Cable bundles on a robot are gripped in slit rubber blocks, and this piece holds a block down on a flat face. The block is 56 mm wide, 57 mm high and 25 mm long in the cable's direction, and should be squeezed by 1 mm when the piece is tight. It is bonded into the piece, which so takes the cables' pull from it. The face has two tapped M6 holes 96 mm apart, with the block midway between them. A hex key comes from above. The bundle may pull 200 N along its length. Fitters open the clamp to change cables, so it must survive repeated use. Seven go on each robot, 2,800 a year.

The squeeze is built into the shape: the strap is 56 mm high inside, so a 57 mm block is pressed by 1 mm when the feet touch the face. The fitter just tightens until it stops.

It is a hat section of 3 mm S235, 40 mm wide, laser-cut, with four bends on the brake. At 2,800 a year a press tool might pay one day, but the brake needs none and allows changes. The feet are bent first, because they would be out of reach once the sides stand up.

Holes of 6.6 mm sit 48 mm from the middle, which leaves the screw heads 9 mm clear of the bends. A pull of 200 N at mid-height bends the two sides edgewise, with only about 4 MPa. Paint keeps rust off.

CAD program (CadQuery, mm):

```python
"""Single strap."""

import cadquery as cq

CLEARANCE = {3: 3.4, 4: 4.5, 5: 5.5, 6: 6.6, 8: 9, 10: 11, 12: 13.5, 16: 17.5, 20: 24}
SINGLE = (56, 56)  # the rubber under a strap: wide, high
STRAP_T = 3
STRAP_WIDE = 40


def strap_screws(block=SINGLE):
    wide, _ = block
    reach = wide / 2 + 20
    return -reach, reach


def strap(block):
    """Bent sheet: its section, extruded to both sides along Y, with rounded ends and its holes."""
    wide, high = block
    half, foot = wide / 2, strap_screws(block)[1] + 12
    top = high + STRAP_T
    under = [(-foot, 0), (-half, 0), (-half, high), (half, high), (half, 0), (foot, 0)]
    over = [
        (foot, STRAP_T),
        (half + STRAP_T, STRAP_T),
        (half + STRAP_T, top),
        (-half - STRAP_T, top),
        (-half - STRAP_T, STRAP_T),
        (-foot, STRAP_T),
    ]

    def inside_bend(edge):
        c = edge.Center()
        return abs(c.x) < foot - 1 and 1 < c.z < top - 1

    def outside_bend(edge):
        c = edge.Center()
        return abs(c.x) < foot - 1 and not 1 < c.z < top - 1

    return (
        cq.Workplane("XZ")
        .polyline(under + over)
        .close()
        .extrude(STRAP_WIDE / 2, both=True)
        .edges("|Y")
        .filter(inside_bend)
        .fillet(STRAP_T)
        .edges("|Y")
        .filter(outside_bend)
        .fillet(2 * STRAP_T)
        .edges("|Z and (<X or >X)")
        .fillet(STRAP_T)
        .copyWorkplane(cq.Workplane("XY"))
        .pushPoints([(x, 0) for x in strap_screws(block)])
        .circle(CLEARANCE[6] / 2)
        .extrude(STRAP_T, combine="cut")
    )


result = strap(SINGLE)
```
